- We need 300 a year of a lid for the round terminal box on the side of a gear motor. It keeps fingers off 400 V terminals, and dust and sprayed water out.
- Datum: the centre of the box's rim, which is flat, 104 mm outside and 94 mm inside.
- Two lugs inside the rim, on opposite sides, reach in to 36 mm from the centre. Each has an M4 thread, 13 mm deep, at 42 mm from the centre.
- A rubber gasket, 1 mm thick, covers the rim and the lugs and is pressed to 0.85 mm. It must be pressed all the way round, also midway between the two threads.
- Nothing may stand more than 16 mm beyond the rim, as the machine's frame is close.
- A fitter opens it on site with a screwdriver.
- Sheds reach 40 °C.

With only two screws, 84 mm apart, the lid itself has to carry their force round to the gasket midway between them. So its rim is 10 mm thick, which makes it eight times as stiff as a 5 mm plate of the same width. It is sand cast in A356, which suits 300 a year, and its joint face is machined flat.

The middle doesn't press on anything. A recess milled there, 70 mm across and 5 mm deep, leaves a 5 mm top and makes the lid about 50 g lighter. Its edge is 35 mm from the centre, just inside the lugs at 36 mm, so the gasket is backed over its full area.

The side tapers by 2° to leave the sand, and the outer edge has a 5 mm radius. The screw holes are 4.5 mm, with 9 mm spot faces 3 mm deep that sink M4 pan heads flush. M4 x 16 screws then get about 8 mm of thread in the box. Lid and pressed gasket stand 10.9 mm beyond the rim.

The model, in build123d:

```python
"""Box lid. The origin is the centre of its joint face, 0.85 mm beyond the box's rim; z points away from the box."""

from math import radians, tan
from build123d import *

CUT = Mode.SUBTRACT
UP = (Align.CENTER, Align.CENTER, Align.MIN)


def mirrored(points):
    """The points of one side, then those of the other, in order round the outline."""
    return points + [(-u, *rest) for u, *rest in reversed(points)]


STOCK = 3
DRAFT = 1
BOX_D = 104
LID_H, LID_R, LID_SCREWS, LID_SPOT, LID_SEAT = 10, 5, mirrored([(42, 0)]), 9, 7
BOX_WALL = 5
LID_RECESS = 70


def disc(d, z0, z1, at=((0, 0),), mode=Mode.ADD):
    with Locations(*[(u, v, z0) for u, v in at]):
        Cylinder(d / 2, z1 - z0, align=UP, mode=mode)


def bore(d, z0, z1, at=((0, 0),)):
    disc(d, z0, z1, at, CUT)


def boss(d, z0, z1, at=((0, 0),), mode=Mode.ADD, draft=2 * DRAFT):
    """A cast cone, d across at z0, that narrows toward z1."""
    radii = [d / 2, d / 2 - abs(z1 - z0) * tan(radians(draft))]
    with Locations(*[(u, v, min(z0, z1)) for u, v in at]):
        Cone(*radii[::1 if z1 > z0 else -1], abs(z1 - z0), align=UP, mode=mode)


def lid_casting():
    with BuildPart() as casting:
        boss(BOX_D, -STOCK, LID_H)
        fillet(edges().sort_by(Axis.Z)[-1], LID_R)
    return casting.part


casting = lid_casting()
with BuildPart() as lid:
    add(casting)
    split(bisect_by=Plane.XY)
    bore(LID_RECESS, 0, LID_H - BOX_WALL)
    bore(4.5, 0, LID_H, LID_SCREWS)
    bore(LID_SPOT, LID_SEAT, LID_H, LID_SCREWS)

result = lid.part
```
